Design the beam that carries one long edge of a slotted aluminium training table, 240 a year, for dry classrooms. Measure from the table's outer edge, from mid-length, and up from the end plates' flanges.

- Ends: two bent steel plates, inner faces 906 apart, inside bend radius 1. Each has a 4.5 hole 10 in from the edge and 8.5 up. Their flanges run under your beam on pads 876 apart.
- Top: the plank's underside is 17 up. Its slot, 8.25 from the edge, has a 2.5 floor drilled 4.5 at mid-length and 330 to either side. M4 nuts, 4 thick, lie in the slot.
- Below: the bench is 3 mm under the beam.

It carries 52 N spread along it and a 50 N hand at the middle. Sag must stay under 2.5 mm.

Sag decides the section, since the height is fixed at 17. With aluminium 20 wide, I = 20 x 17³ / 12 = 8,190 mm⁴. The spread load and the hand then give 2.0 mm over the 876 span.

6061 bar is sawn to 906, milled, tapped and anodised black. The three plank screws go up from below in 8 mm counterbores, 11.5 deep, so that no head stands into the 3 mm gap. The 5.5 left above suits an M4 x 12: 5.5 of beam, 2.5 of plank, 4 of nut. The middle counterbore is the weakest section, and there the stress is only about 27 MPa.

Each end has an M4 thread 11.5 deep, on the centre line at half height. The lower end edges are chamfered 1.5 to clear the plates' inside bend.

The part in build123d (millimetres):

```python
"""Edge beam. y = 0 is its centre line, 10 in from the table's outer edge, which lies at y = -10."""

from build123d import *

LENGTH = 910
DEPTH = 480
END_T = 2
SPAN = LENGTH - 2 * END_T
SLOT_PITCH = 51.5
SLOTS = [DEPTH / 2 + (k - 4.5) * SLOT_PITCH for k in range(10)]
BEAM_W, BEAM_H, BEAM_EASE = 20, 17, 1.5
BEAM_SEAT = 11.5  # screw heads under the planks
EDGE_SCREWS = (-330, 0, 330)
UP = (0, 0, 1)
RIGHT = (1, 0, 0)
BACK = (0, 1, 0)
STANDING = (Align.CENTER, Align.CENTER, Align.MIN)
PITCH = {3: 0.5, 4: 0.7, 5: 0.8, 6: 1, 8: 1.25}
CORE = {3: 2.5, 4: 3.3, 5: 4.2, 6: 5, 8: 6.8}


def at(x, y, z, way=UP, across=None):
    """A place whose z axis points along way and whose x axis points along across."""
    across = across or (BACK if abs(Vector(way).X) > 0.9 else RIGHT)
    return Plane((x, y, z), x_dir=across, z_dir=way).location


def block(x0, x1, y0, y1, z0, z1, mode=Mode.ADD):
    with Locations(((x0 + x1) / 2, (y0 + y1) / 2, (z0 + z1) / 2)):
        Box(abs(x1 - x0), abs(y1 - y0), abs(z1 - z0), mode=mode)


def boss(start, way, d, length, mode=Mode.ADD):
    with Locations(at(*start, way)):
        Cylinder(d / 2, length, align=STANDING, mode=mode)


def bore(start, way, d, depth):
    boss(start, way, d, depth, Mode.SUBTRACT)


def hole(start, way, d, depth):
    return {"at": list(start), "along": list(way), "d": d, "depth": depth}


def tapped(start, way, m, length, through=False):
    spare = 2 * PITCH[m] if through else 0
    return {**hole(start, way, CORE[m], length + spare + 2 * PITCH[m]), "tap": m, "tap_depth": length + spare}


def drilled(holes):
    for h in holes:
        bore(h["at"], h["along"], h["d"], h["depth"])
        if "tap" in h:
            bore(h["at"], h["along"], h["tap"], h["tap_depth"])


EDGE_BEAM_HOLES = [(x, SLOTS[0] - BEAM_W / 2) for x in EDGE_SCREWS]
BEAM_END_HOLES = [tapped((s * SPAN / 2, 0, BEAM_H / 2), (-s, 0, 0), 4, 11.5) for s in (-1, 1)]
BEAM_SINK_D = 8
holes = EDGE_BEAM_HOLES

with BuildPart() as part:
    block(-SPAN / 2, SPAN / 2, -BEAM_W / 2, BEAM_W / 2, 0, BEAM_H)
    chamfer(part.edges().filter_by(Axis.Y).group_by(Axis.Z)[0], BEAM_EASE)  # clears the end plate's bend
    for x, y in holes:
        bore((x, y, 0), UP, 4.5, BEAM_H)
        bore((x, y, 0), UP, BEAM_SINK_D, BEAM_SEAT)
    drilled(BEAM_END_HOLES)

result = part.part
```
